At each end of both rails of a pallet cart's test lane, this piece stops the cart's rubber buffer, 30 mm across, when a loaded cart creeps into it with about 2 kN a side. From the lane's centreline and the rail's running face, the buffer strikes at (385, 27 up), the rail's guide wall is at 418, the cart's bumper passes out to 350, and an entry plate is bolted on with M8 at (434, 59 up), (434, 65 down) and (386, 65 down). Rails and stops are galvanised together, and 1,200 are needed a year.

A plate across the rail's end, welded to its running face and wall, puts the buffer close to two welds: 27 mm above one and 33 mm inside the other. Even if the lower weld held it alone, 2 kN x 27 mm on a section 61 mm wide and 8 thick would make 83 MPa. So 8 mm S355 holds a creeping cart with a margin, though not a loaded one at full speed.

The plate is 95 x 188 mm. Its inner edge at 357 leaves the bumper 7 mm to pass. The outer and lower edges lie 18 mm beyond the bolts, which go through three 9 mm holes. It is flat, with no countersinks or bends, so the same piece turned over fits the other rail. The laser cuts it complete.

CAD program (build123d, mm):

```python
"""Rail flange. The end stop: welded across the end of the rail, to its running face and its wall.

x is measured from the lane's centreline. y is the height, and the rail's running face lies at y = 55.
"""

from build123d import *

CLEAR = {3: 3.4, 4: 4.5, 5: 5.5, 6: 6.6, 8: 9, 10: 11}  # ISO 273 medium
FLANGE_T = 8
ENTRY_X, ENTRY_Z, ENTRY_BOLTS, BOLT_EDGE = (357, 600), (-34, 160), [(434, 114), (434, -10), (386, -10)], 18
CUT = Mode.SUBTRACT


def patch(x0, x1, y0, y1, mode=Mode.ADD):
    with Locations(((x0 + x1) / 2, (y0 + y1) / 2)):
        Rectangle(abs(x1 - x0), abs(y1 - y0), mode=mode)


def pierce(points, d):
    with Locations(*points):
        Circle(d / 2, mode=CUT)


x, z = ENTRY_BOLTS[1]
with BuildPart() as flange:
    with BuildSketch() as outline:
        patch(ENTRY_X[0], x + BOLT_EDGE, z - BOLT_EDGE, ENTRY_Z[1])
        fillet(outline.vertices(), 3)
        pierce(ENTRY_BOLTS, CLEAR[8])
    extrude(amount=FLANGE_T)

result = flange.part
```
